We need the motor gear for the base axis of a welding robot, 300 a year. Measure from the motor's face. The shaft is 22 mm in diameter and 45 mm long, with a 6 mm key; the motor's pilot stands 6 mm high round it. The mating wheel has 62 teeth of module 2, 20 degrees, thinned by 0.08 mm. It lies from 28 to 44 mm, with its axis 84 mm from the shaft's. That distance can come out 0.05 mm short. Play at the pitch line must stay under 0.2 mm.

The gear goes in on the motor, through a 52 mm bore whose floor lies at 46 mm. Peak torque is 21 N m and top speed about 3,350 rpm, in grease. We have no gear grinder, so allow about 0.1 mm for distortion in hardening.

An 84 mm centre distance with 62 teeth of module 2 leaves 22 teeth. They are 48 mm over the tips, so the gear passes the 52 mm bore with 2 mm all round.

At 21 N m the tooth force is 21 / 0.022 = 955 N, about 90 MPa at the root over 16 mm. Case-hardened 16MnCr5 carries that and resists wear. The blank is turned, hobbed and hardened, and only the bore is ground. Thinning these teeth by 0.08 mm too gives 0.16 mm of play, or 0.22 mm radially, which covers the short centre distance and the distortion.

The teeth are 18 mm wide, 1 mm over the wheel at each end. They end flush with the shaft, 1 mm short of the bore's floor. The hub is 38 mm across, just under the 39 mm root circle, so the hob runs out freely. It makes the gear 34 mm long and holds an M5 set screw at right angles to the keyway.

The part in FreeCAD (millimetres):

```python
"""Pinion. Its toothed end lies on z = 0, flush with the shaft's end, 45 mm from the motor's face; +z points back to the motor."""

import math
import FreeCAD as App
import Part
from FreeCAD import Vector

X, Y, Z = Vector(1, 0, 0), Vector(0, 1, 0), Vector(0, 0, 1)


def polar(radius, angle):
    return radius * math.cos(math.radians(angle)), radius * math.sin(math.radians(angle))


SERVO_SHAFT, SERVO_KEY = 22, 6
MODULE = 2
PINION_TEETH = 22
BACKLASH = 0.08
GEAR_W = 16
PINION_L, PINION_HUB, PINION_SET = 34, 38, 26


def turned(profile):
    """The solid that a profile gives about the z axis: (radius, height)."""
    points = [Vector(r, 0, h) for r, h in profile]
    return Part.Face(Part.makePolygon(points + points[:1])).revolve(Vector(0, 0, 0), Z, 360)


def spur_outline(teeth, phase=0):
    """Involute teeth of 20 degrees with rounded roots, a tooth at the angle phase."""
    pitch = MODULE * teeth / 2
    base, tip, root = pitch * math.cos(math.radians(20)), pitch + MODULE, pitch - 1.25 * MODULE

    def half(r):
        roll = [math.acos(min(base / q, 1)) for q in (pitch, r)]
        return math.degrees((math.pi * MODULE / 2 - BACKLASH) / (2 * pitch) + (math.tan(roll[0]) - roll[0]) - (math.tan(roll[1]) - roll[1]))

    low, step, edges = root + 0.45 * MODULE, 360 / teeth, []
    toe = half(low) + math.degrees(0.33 * MODULE / root)
    flank = [(root, toe), (root + 0.14 * MODULE, half(low) + math.degrees(0.09 * MODULE / root)), (low, half(low)), ((low + tip) / 2, half((low + tip) / 2)), (tip, half(tip))]
    for k in range(teeth):
        a = phase + k * step
        points = [polar(r, a - w) for r, w in flank] + [polar(tip, a)] + [polar(r, a + w) for r, w in flank[::-1]] + [polar(root, a + step / 2), polar(root, a + step - toe)]
        points = [Vector(x, y, 0) for x, y in points]
        edges += [Part.Arc(*points[i:i + 3]).toShape() for i in range(0, 12, 2)]
    return Part.Face(Part.Wire(edges))


def chamfered(profile):
    """A profile whose corners (radius, z, chamfer) are broken."""
    points = []
    for a, b, c in zip(profile[-1:] + profile[:-1], profile, profile[1:] + profile[:1]):
        if len(b) > 2:
            for q in (a, c):
                length = math.hypot(q[0] - b[0], q[1] - b[1])
                points.append((b[0] + (q[0] - b[0]) / length * b[2], b[1] + (q[1] - b[1]) / length * b[2]))
        else:
            points.append(b)
    return points


def keyway_section(shaft, key):
    """A hub's keyway for a DIN 6885 key: its width, and its floor from the axis."""
    return key + 0.02, shaft / 2 + 0.45 * key + 0.1


def keyway(shaft, key, low, high):
    width, reach = keyway_section(shaft, key)
    return Part.makeBox(reach, width, high - low, Vector(0, -width / 2, low))


PINION_PROFILE = chamfered([(SERVO_SHAFT / 2 + 0.01, 0, 0.5), (PINION_HUB / 2, 0),
                            (PINION_HUB / 2, PINION_L, 0.5), (SERVO_SHAFT / 2 + 0.01, PINION_L, 0.5)])

pinion = spur_outline(PINION_TEETH).extrude(Z * (GEAR_W + 2))
pinion = pinion.cut(Part.makeCylinder(PINION_HUB / 2 - 1, PINION_L))
pinion = pinion.fuse(turned(PINION_PROFILE)).removeSplitter()
pinion = pinion.cut(keyway(SERVO_SHAFT, SERVO_KEY, -1, PINION_L + 1))
pinion = pinion.cut(Part.makeCylinder(5 / 2, PINION_HUB, Vector(0, 0, PINION_SET), Y))

result = pinion.removeSplitter()
Part.show(result)
```
